This part is the roof and side walls of a two-port stacked QSFP+ cage on a finished switch board that may not be heated; 300,000 are needed a year. Ports of 18.65 x 8.8 mm repeat at 15.9 mm, and the part must catch each module's side pockets 17.9 behind the mouth and 3.25 above the port's underside against 125 N, stop the upper module 47.8 behind the mouth against 60 N, and let out the heat of two 3.5 W modules through openings under 3 mm. Measured from the mouth and the cage's underside, 0.25 above the board, it carries a divider (0.25 plates centred 9.18 and 16.03 up, four 3 mm hooks a side from 15.5 back at 9.1 pitch and a tongue a side on the lower plate, 4.2 to 7.6 back, all entering 3.5 further back, and cheeks 4.2 high that snap into the walls' front edges, centred 12.6 up and reaching 1.1 back), a floor with 4 mm ears at 9.6, 26.1, 35.2 and 44.3, a rear cover with 3 mm side claws 3.3, 11.4 and 19.5 up and 3.6 mm roof claws 5 off centre, and a connector's side ribs, 14.8 to 16.3 up and starting 62.4 back.

The same sheet has to spring at the latches and carry the cage, so I use nickel-plated phosphor bronze, 0.25 mm thick, from a progressive die. An inverted U leaves the bottom open for the divider and the connector's tails.

Each latch flap is 6.5 mm long and reaches 0.63 mm inward. It tapers from 2.4 to 1.4 mm, because at constant width it would see about 610 MPa when pushed flush, in strip of 560. Under 62.5 N, its half of the pull, the tip carries 62.5 / (1.4 x 0.25) = 179 MPa.

Two tabs, 3.4 mm wide, stop the upper module, with a bead behind each to stiffen the roof. Their margin is thin, so they need a push test.

Five eye-of-needle pins a side press into 1.05 mm holes, and their shoulders set the height. Lances hold the floor's ears. Windows with forward slots take the divider's hooks, and slots near the rear edges take the cover's claws. Round vents are 2 mm across and square ones 1.6.

The model, in CadQuery:

```python
"""Shell. Roof and walls; without forms, its lances and beads are left flat."""

from itertools import pairwise
from math import cos, radians, sin, tan
import cadquery as cq

PORT_W = 18.65
PORT_H = 8.8
BOARD_Z = -0.25
LATCH_TIP = -17.9  # a module's head begins 48.2 from its stop face, and stays 0.4 off the mouth
STOP = LATCH_TIP - 29.9
STOP_SPAN = 10
STOP_DROP = 1.4
T, R = 0.25, 0.25  # sheet, inside radius
BEND = R + T
FOLD_R = 0.5  # inside radius in the shell's spring strip
PLAY, SEAM, SLIT = 0.05, 0.15, 0.3
PORT_PITCH = 15.9
PORTS, SIDES = (0, PORT_PITCH), (-1, 1)
W, H = PORT_W + 2 * T, PORT_PITCH + PORT_H + 2 * T
WALL_Y, ROOF_Z, MID_Z = (W - T) / 2, H - T / 2, H / 2  # middles of wall, roof and divider
CEILING_Z, FLOOR_Z = PORT_H + 1.5 * T, PORT_PITCH + T / 2  # middles of the divider's plates
ROOF_END = -57.8
WALL_END = -66.4
WALL_FOOT, SKIRT_Z = 0.4, 21.5
VENT_D, VENT_X, VENT_Y, VENT_PITCH, VENT_R = 2, -8.2, 5.15, 9.1, 0.15
VENT_ROWS = [VENT_X - k * VENT_PITCH / 2 for k in range(11)]
STAGGERED = [(x, y) for k, x in enumerate(VENT_ROWS[:9]) for y in ((0,) if k % 2 else (-VENT_Y, VENT_Y))]
REAR_VENT_X, REAR_VENT_PITCH = -52.5, 8
REAR_VENTS = [(REAR_VENT_X - k * REAR_VENT_PITCH / 2, y) for k in range(5) for y in ((0,) if k % 2 else (-VENT_Y, VENT_Y))]
ROOF_VENTS = [at for at in STAGGERED + REAR_VENTS[:3] if at != (VENT_ROWS[6], VENT_Y)]
WALL_VENTS = [(x, z) for rows, levels in ((VENT_ROWS[4::2], (6.9, 21.4)), (VENT_ROWS[3::2], (3.4, 17.9))) for x in rows for z in levels]
SQUARE, SQUARE_X, SQUARE_Z, SQUARE_STEP = 1.6, -6.6, 12.65, 0.85
SQUARES, SQUARE_WAVE = 15, (0, 1, 0, -1, -2, -1)
LATCH_Z, LATCH_W, LATCH_TIP_W, LATCH_GAP = 3.25, 2.4, 1.4, 1
LATCH_ROOT, LATCH_ANGLE = LATCH_TIP + 6.5, 5.5
LATCH_WINDOW, LATCH_REACH = (LATCH_TIP - LATCH_GAP, LATCH_ROOT + SLIT), (LATCH_ROOT - LATCH_TIP) * tan(radians(LATCH_ANGLE))
STOP_W = 3.4
STOP_Y, STOP_WINDOW = (STOP_SPAN - STOP_W) / 2, (STOP - 1.1, STOP + 1.5)
BEAD_X, BEAD_L, BEAD_W, BEAD_H = STOP - 2.25, 0.9, 0.5, 0.25  # set back from the stop's bend
KEY_X, KEY_Y, KEY_W, KEY_L = -33.7, (6, 8.55), 2.3, 1
KEY_ANGLE = 3  # turned down so little that no module stubs on it
PIN_X, PIN_PITCH, LAST_PIN_X, PIN_SHIFT = -12.4, VENT_PITCH, -50.4, 3  # the far row is set back
PINS = {side: [PIN_X - k * PIN_PITCH - PIN_SHIFT * (side > 0) for k in range(4)] + [LAST_PIN_X] for side in SIDES}
PIN_L, PIN_W, PIN_EYE, SHOULDER_W = 2.1, 1.2, 0.55, 2.8  # press fit in plated holes of 1.05
HOOK_X = -15.5
HOOK_W = 3
HOOK_L = 2.3
HOOK_R = 0.9
HOOK_SLIDE = 3.5
HOOKS = [(HOOK_X - k * VENT_PITCH, *((CEILING_Z, 1) if k % 2 else (FLOOR_Z, -1))) for k in range(4)]
TONGUE_X, CHEEK_H, CHEEK_L = (-7.6, -4.2), 4.2, 1.1
EARS = (-9.6, -26.1, -35.2, -44.3)
EAR_W = 4
RIM_X = (EARS[-1] - EAR_W / 2, EARS[0] + EAR_W / 2)
LANCE_W, LANCE_L, LANCE_Z, LANCE_ANGLE = 1.9, 1.2, 2, 25
SIDE_CLAWS, SIDE_CLAW_W, TOP_CLAW_Y, TOP_CLAW_W = (3.3, 11.4, 19.5), 3, 5, 3.6
CLAW_KNEE = (0.75, 0.7)
CLAW_HOOK = (2.05, 0.45)
RIB_X, RIB_Z = (-70.2, -62.4), (14.7, 16.4)


def patch(sheet, u, v):
    """A rectangle of sheet between two pairs of limits; the workplane lies in the sheet's middle."""
    return (
        sheet.moveTo(sum(u) / 2, sum(v) / 2)
        .rect(abs(u[1] - u[0]), abs(v[1] - v[0]))
        .extrude(T / 2, both=True)
    )


def about(middle, size):
    return middle - size / 2, middle + size / 2


def at_x(x):
    return cq.Workplane("YZ", origin=(x, 0, 0))


def at_y(y):
    return cq.Workplane("XZ", origin=(0, y, 0))


def at_z(z):
    return cq.Workplane("XY", origin=(0, 0, z))


def bent(plane, points, width, r=R):
    """A strip of sheet, bent along a mid-line in the plane with inside radius r, and width wide about the plane."""
    path = [cq.Vector(*point) for point in points]
    strip = plane
    for there, run in ((True, path), (False, path[::-1])):
        ways = [(b - a).normalized() for a, b in pairwise(run)]
        half = [cq.Vector(-way.y, way.x) * (T / 2) for way in ways]
        start, end = run[0] + half[0], run[-1] + half[-1]
        strip = strip.moveTo(start.x, start.y) if there else strip.lineTo(start.x, start.y)
        for k, (before, after) in enumerate(pairwise(ways)):
            setback = (r + T / 2) * tan(before.getAngle(after) / 2)
            leg = run[k + 1] - before * setback + half[k]
            strip = strip.lineTo(leg.x, leg.y)
            strip = strip.tangentArcPoint(run[k + 1] + after * setback + half[k + 1], relative=False)
        strip = strip.lineTo(end.x, end.y)
    return strip.close().extrude(width / 2, both=True)


def channel(half, web, tips):
    """Mid-line of a U."""
    return [(-half, tips), (-half, web), (half, web), (half, tips)]


def needle(sheet, length, width, eye):
    """An eye-of-needle pin that hangs from the origin; it is solid only where it is narrower than its hole."""
    web, (low, high) = (width - eye) / 2, about(-0.46 * length, 0.68 * length)
    middle = (low + high) / 2
    opening = (
        cq.Sketch()
        .arc((0.0, high), (eye / 2, middle), (0.0, low))
        .arc((0.0, low), (-eye / 2, middle), (0.0, high))
        .assemble()
        .vertices()
        .fillet(eye / 5)
        .reset()
    )
    pin = (
        sheet.moveTo(-web, 0)
        .lineTo(web, 0)
        .lineTo(web, high)
        .threePointArc((web + eye / 2, middle), (web, low))
        .lineTo(0.45 * web, -length)
        .lineTo(-0.45 * web, -length)
        .lineTo(-web, low)
        .threePointArc((-web - eye / 2, middle), (-web, high))
        .close()
        .extrude(T / 2, both=True)
    )
    return pin.cut(sheet.placeSketch(opening).extrude(T / 2, both=True))


def board_pin(sheet):
    """An earth pin with its shoulder, which stands on the origin."""
    shoulder = patch(sheet, about(0, SHOULDER_W), (0, WALL_FOOT - BOARD_Z))
    return shoulder.union(needle(sheet, PIN_L, PIN_W, PIN_EYE))


def hook_shape(sheet, x, z, way, grow=0.0):
    """A hook of the divider as seen on the wall; way is +1 if it points up."""
    return (
        patch(sheet, about(x, HOOK_W + 2 * grow), (z - way * (T / 2 + PLAY), z + way * (HOOK_L + grow)))
        .edges("|Y and <Z" if way < 0 else "|Y and >Z")
        .fillet(HOOK_R)
    )


def claw_seat(sheet, edge, middle, width):
    """The notch and the slot that take a claw; the hook bears on the slot's rear edge."""
    across = about(middle, width + 2 * PLAY)
    notch = patch(sheet, (edge, edge + CLAW_KNEE[0]), across)
    slot = patch(sheet, (edge + CLAW_HOOK[0] - T / 2, edge + CLAW_HOOK[0] + T / 2 + SLIT), across)
    return notch.union(slot)


def stop_tab(y, z, width, r=R):
    """A tab that hangs from a port's ceiling, whose middle lies at z."""
    return bent(at_y(y), [(STOP_WINDOW[0], z), (STOP - T / 2, z), (STOP - T / 2, z - T / 2 - STOP_DROP)], width, r=r)


def bead():
    foot, top = [
        cq.Sketch().rect(BEAD_L + 2 * grow, BEAD_W + 2 * grow).vertices().fillet(BEAD_W / 4 + grow).reset()
        for grow in (BEAD_H, 0)
    ]
    return cq.Workplane("XY").placeSketch(foot, top.moved(cq.Location(cq.Vector(0, 0, BEAD_H)))).loft(ruled=True)


def latch_flap(side, z):
    """Rooted toward the mouth, and tapered to spread its strain."""
    y = side * WALL_Y
    flap = bent(at_z(z), [(LATCH_WINDOW[1], y), (LATCH_ROOT, y), (LATCH_TIP, y - side * LATCH_REACH)], LATCH_W, r=FOLD_R)
    for up in SIDES:
        edge, end = z + up * LATCH_W / 2, LATCH_TIP - PLAY
        corner = [(LATCH_ROOT - SLIT, edge), (end, edge), (end, z + up * LATCH_TIP_W / 2)]
        flap = flap.cut(cq.Workplane("XZ").polyline(corner).close().extrude(W, both=True))
    return flap


def side_wall(side, lances):
    y = side * WALL_Y
    sheet = at_y(y)
    wall = (
        sheet.polyline([
            (WALL_END, WALL_FOOT),
            (RIM_X[1] + SLIT, WALL_FOOT),
            (RIM_X[1] + SLIT, T),
            (0, T),
            (0, H - FOLD_R - T),
            (ROOF_END, H - FOLD_R - T),
            (ROOF_END, SKIRT_Z),
            (WALL_END, SKIRT_Z),
        ])
        .close()
        .extrude(T / 2, both=True)
    )

    openings = [
        patch(sheet, (WALL_END, RIB_X[1]), RIB_Z),
        patch(sheet, (-CHEEK_L - SEAM, 0), about(MID_Z, CHEEK_H + 2 * PLAY)),
        patch(sheet, (TONGUE_X[0] - HOOK_SLIDE - PLAY, TONGUE_X[1] + PLAY), about(CEILING_Z, T + 2 * PLAY)),
    ]
    for z in SIDE_CLAWS:
        openings.append(claw_seat(sheet, WALL_END, z, SIDE_CLAW_W))
    for port in PORTS:
        openings.append(patch(sheet, LATCH_WINDOW, about(port + LATCH_Z, LATCH_W + 2 * SLIT)))
    for x, z, way in HOOKS:
        openings.append(hook_shape(sheet, x - HOOK_SLIDE, z, way, 2 * PLAY))
        openings.append(patch(sheet, (x - HOOK_SLIDE, x + HOOK_W / 2), about(z, T + 2 * PLAY)))
    for x in EARS * lances:
        openings.append(patch(sheet, about(x, LANCE_W), (LANCE_Z, LANCE_Z + LANCE_L)))
    openings.append(sheet.pushPoints(WALL_VENTS).circle(VENT_D / 2).extrude(T / 2, both=True))
    squares = [(SQUARE_X - k * VENT_PITCH / 3, SQUARE_Z + SQUARE_STEP * SQUARE_WAVE[k % 6]) for k in range(SQUARES)]
    openings.append(
        sheet.pushPoints(squares).rect(SQUARE, SQUARE).extrude(T / 2, both=True).edges("|Y").fillet(VENT_R)
    )
    for opening in openings:
        wall = wall.cut(opening)

    pin = board_pin(sheet)
    for x in PINS[side]:
        wall = wall.union(pin.translate((x, 0, BOARD_Z)))
    for port in PORTS:
        wall = wall.union(latch_flap(side, port + LATCH_Z))
    lance = [(y, LANCE_Z - T), (y, LANCE_Z), (y + side * LANCE_L * sin(radians(LANCE_ANGLE)), LANCE_Z + LANCE_L * cos(radians(LANCE_ANGLE)))]
    for x in EARS * lances:
        wall = wall.union(bent(at_x(x), lance, LANCE_W))
    return wall


forms = True

shell = bent(at_x(ROOF_END / 2), channel(WALL_Y, ROOF_Z, H - 2 * BEND), -ROOF_END, r=FOLD_R)

roof = at_z(ROOF_Z)
shell = shell.cut(roof.pushPoints(ROOF_VENTS).circle(VENT_D / 2).extrude(T / 2, both=True))
for side in SIDES:
    shell = shell.cut(claw_seat(roof, ROOF_END, side * TOP_CLAW_Y, TOP_CLAW_W))
    shell = shell.cut(patch(roof, STOP_WINDOW, about(side * STOP_Y, STOP_W + 2 * SLIT)))
shell = shell.cut(patch(roof, about(KEY_X, KEY_W + 2 * SLIT), KEY_Y))

knee = KEY_Y[1] - SLIT
key = [(KEY_Y[1], ROOF_Z), (knee, ROOF_Z), (knee - KEY_L, ROOF_Z - KEY_L * tan(radians(KEY_ANGLE)))]
shell = shell.union(bent(at_x(KEY_X), key, KEY_W, r=FOLD_R))
for side in SIDES:
    shell = shell.union(stop_tab(side * STOP_Y, ROOF_Z, STOP_W, FOLD_R))

if forms:  # a bead stiffens the roof behind each stop
    for side in SIDES:
        shell = shell.union(bead().translate((BEAD_X, side * STOP_Y, H)))
        shell = shell.cut(bead().translate((BEAD_X, side * STOP_Y, H - T)))

for side in SIDES:
    shell = shell.union(side_wall(side, forms))

result = shell
```
